- Closes the back of a wheeled kitchen cupboard and keeps its body square.
- Datum: centre of the panel's front face; x sideways, z up.
- End uprights: flat rear faces from x = ±557 to ±590. Rivet lines at x = ±573, z = -270, -210, 20, 250 and 310.
- Floor and ceiling: upturned flanges 20 mm high, with rivet lines at z = -273.4 and 247.6, x = -520 to 520, pitch 130.
- All rivets are 3.2 mm blind rivets.
- Base frame top at z = -340.4. The worktop's tubes begin at z = 340.4.
- Inner side walls: faces at x = ±554.
- Worktop edge: above z = 331 it leaves only 2 mm behind the datum face.
- Load: about 220 N sideways at the top, on a 1 in 12 ramp with the inside loaded.
- Damp, wiped down; 400 a year.

A flat sheet fixed on all four sides is the simplest brace, because it works in shear. At 220 N over some 1100 mm of 0.8 mm sheet the stress is 0.25 MPa, so 0.8 mm 430 stainless is ample, and it fits the 2 mm behind the datum.

The top and bottom edges are turned 25 mm inward. They stiffen the long free edges, and the lower one rests on the base frame. These folds are 1104 mm long and pass between the inner walls with 2 mm at each end. The flat part is wider, 1172 mm, so that it covers the uprights and their rivet lines but stops short of their rounded corners.

All 28 holes are laser cut at 3.3 mm in one setting. The panel can then serve as the drilling template for the welded body, whose own errors no longer matter.

The model, in OpenSCAD:

```openscad
/*
Back panel. Its top and bottom edges are turned in between the walls. The carcass is drilled through its holes.

Drawn lying on its rear face: y is the brief's z (up), z points to the cupboard's front, and the origin is 0.8 mm behind the datum.
*/

$fn = 96;

WIDTH = 1200;
HEIGHT = 900;
THIN = 0.8;
T = 1;
TOP_T = 1.2;
FLANGE = 20;  // joining flanges
TUBE = 30;
CHASSIS_H = 40;
CASTOR_H = 128;
MOUNT_H = 20;
OVERHANG = 8;
UPRIGHT = 38;
REVEAL = 25;
BODY_X = WIDTH / 2 - OVERHANG;
WALL_X = BODY_X - UPRIGHT;
WALL_PLAY = 2;
BASE_Z = CASTOR_H + MOUNT_H;
BODY_Z = BASE_Z + TUBE;
DECK_Z = HEIGHT - TOP_T;
MID_Z = (DECK_Z + BODY_Z) / 2;
CHASSIS_Z = DECK_Z - CHASSIS_H;
WALL_Z = (BODY_Z + CHASSIS_Z) / 2;
SILL = 57;
RAIL_TOP_Z = 756;
FLOOR_Z = BODY_Z + SILL;
RIVET_HOLE = 3.3;
BACK_X = BODY_X - 6 * T;
BACK_RIVET_X = (BODY_X + WALL_X) / 2;
UPRIGHT_RIVETS = [-290, -230, 0, 230, 290];
CROSS_RIVETS = [-520:130:520];
FLOOR_RIVET_Z = FLOOR_Z + FLANGE / 2;
CEILING_RIVET_Z = RAIL_TOP_Z + FLANGE / 2;
BACK_RIVETS = concat(
    [for (x = [-BACK_RIVET_X, BACK_RIVET_X], z = UPRIGHT_RIVETS) [x, MID_Z + z]],
    [for (x = CROSS_RIVETS, z = [FLOOR_RIVET_Z, CEILING_RIVET_Z]) [x, z]]
);

height = CHASSIS_Z - BODY_Z;
length = 2 * (WALL_X - WALL_PLAY);
eps = 0.1;

// Extrudes a y-z section along x, centred.
module along_x(l) {
    rotate([90, 0, 90])
        linear_extrude(height = l, center = true)
            children();
}

// Rectangle standing on the axis, with its two lower corners rounded.
module round_bottom(w, h, r) {
    hull() {
        for (side = [-1, 1])
            translate([side * (w / 2 - r), r])
                circle(r = r);
        translate([-w / 2, r])
            square([w, h - r]);
    }
}

module inside() {
    translate([0, THIN])
        round_bottom(height - 2 * THIN, REVEAL, THIN);
}

module plate() {
    along_x(2 * BACK_X)
        translate([-(height - 4 * THIN) / 2, 0])
            square([height - 4 * THIN, THIN]);
}

module rivet_holes() {
    for (p = BACK_RIVETS)
        translate([p[0], p[1] - WALL_Z, -eps])
            cylinder(d = RIVET_HOLE, h = THIN + 2 * eps);
}

module back() {
    difference() {
        union() {
            along_x(length)
                difference() {
                    round_bottom(height, REVEAL, 2 * THIN);
                    inside();
                }
            plate();
        }
        rivet_holes();
    }
}

back();
```
